The chest plate of a patient lift hangs on a bar that slides up and down in a guide. This block joins the bar's top end to the plate's back. Datum: the centre of the bar's top end; s runs up along the bar, t toward the plate.

- Bar: 40 mm wide by 20 mm deep, hollow with a 3 mm wall, aluminium 6061, ending square at s = 0.
- Plate: 8 mm aluminium. Its back crosses s = 0 at t = 16.7 and leans toward the bar by 25 degrees as it rises.
- With the support at its lowest, the block lands on the guide's plastic collar, whose opening is 40.4 × 20.4 mm, and stops the slide.
- Bending moment: about 85 N m at worst, an estimate.
- 400 a year.

Both neighbours are aluminium and the joint must be rigid, so I weld a solid block between them. 6061-T6 flat bar of 45 × 15 mm needs only two saw cuts: one square, one at 25 degrees to lie flat on the plate.

The thickness comes from bending. The section modulus is 45 × 15²/6 = 1,688 mm³, so 85 N m gives 50 MPa. Beside a weld this alloy is good for about 96 MPa, not its full temper.

The width of 45 mm leaves 2.5 mm beyond the bar on each side. Those ledges catch the collar, so the block is the lower stop without an added part. In front it stands 1 mm proud of the bar.

From there it runs 24.2 mm to the plate along its middle. The plate gets a 5 mm fillet along the block's top and both sides.

The weld to the bar has no room for a fillet. The collar clears the bar by only 0.2 mm a side, so a fillet round the bar would hold the collar off the ledges. I therefore ask the bar's designer to bevel its square end at 45 degrees through the 3 mm wall, all round. The bar is TIG welded to the block in that bevel, and the weld is dressed flush with the bar and the ledges, all before the plate closes off the back. Through the full wall the section modulus is about 1,860 mm³, so 85 N m gives 46 MPa there, under the 96. The block itself stays plain.

The part in CadQuery (millimetres):

```python
"""Slide head. It joins the bar's top to the chest plate, with a 5 mm TIG fillet along its top and both sides, and is the lower stop.

Its weld to the bar fills a 45 degree bevel round the bar's end, and is dressed flush with the bar and the ledges, to let the collar land.

The origin is the middle of the block's front face, at s = 7.5, t = -11; y runs down the bar and z toward the plate.
SLIDE_TOP, SLIDE_OFF, CHEST_BACK and plate_back count from the hinge on which the chest support tilts.
"""

import math
import cadquery as cq


def tan(angle):
    return math.tan(math.radians(angle))


CHEST_TILT, CHEST_BACK = 45, 53
SLIDE_SLOPE, SLIDE_OFF, SLIDE_TOP = 70, 32, -21
SLIDE_SKEW = SLIDE_SLOPE - CHEST_TILT
SLIDE_BAR = (40, 20)
SLIDE_HEAD_W = 45
SLIDE_HEAD_T = 15


def plate_back(along):
    """How far the chest plate's back lies toward the user, so far down the slide."""
    return CHEST_BACK / math.cos(math.radians(SLIDE_SKEW)) + along * tan(SLIDE_SKEW)


SLIDE_HEAD_AT = (SLIDE_TOP - SLIDE_HEAD_T / 2, SLIDE_OFF - SLIDE_BAR[1] / 2 - 1)
SLIDE_HEAD_L = plate_back(SLIDE_HEAD_AT[0]) - SLIDE_HEAD_AT[1]

half = SLIDE_HEAD_T / 2
rise = half * tan(SLIDE_SKEW)

head = (
    cq.Workplane("YZ")
    .polyline([(-half, 0), (half, 0), (half, SLIDE_HEAD_L + rise), (-half, SLIDE_HEAD_L - rise)])
    .close()
    .extrude(SLIDE_HEAD_W / 2, both=True)
)

result = head
```
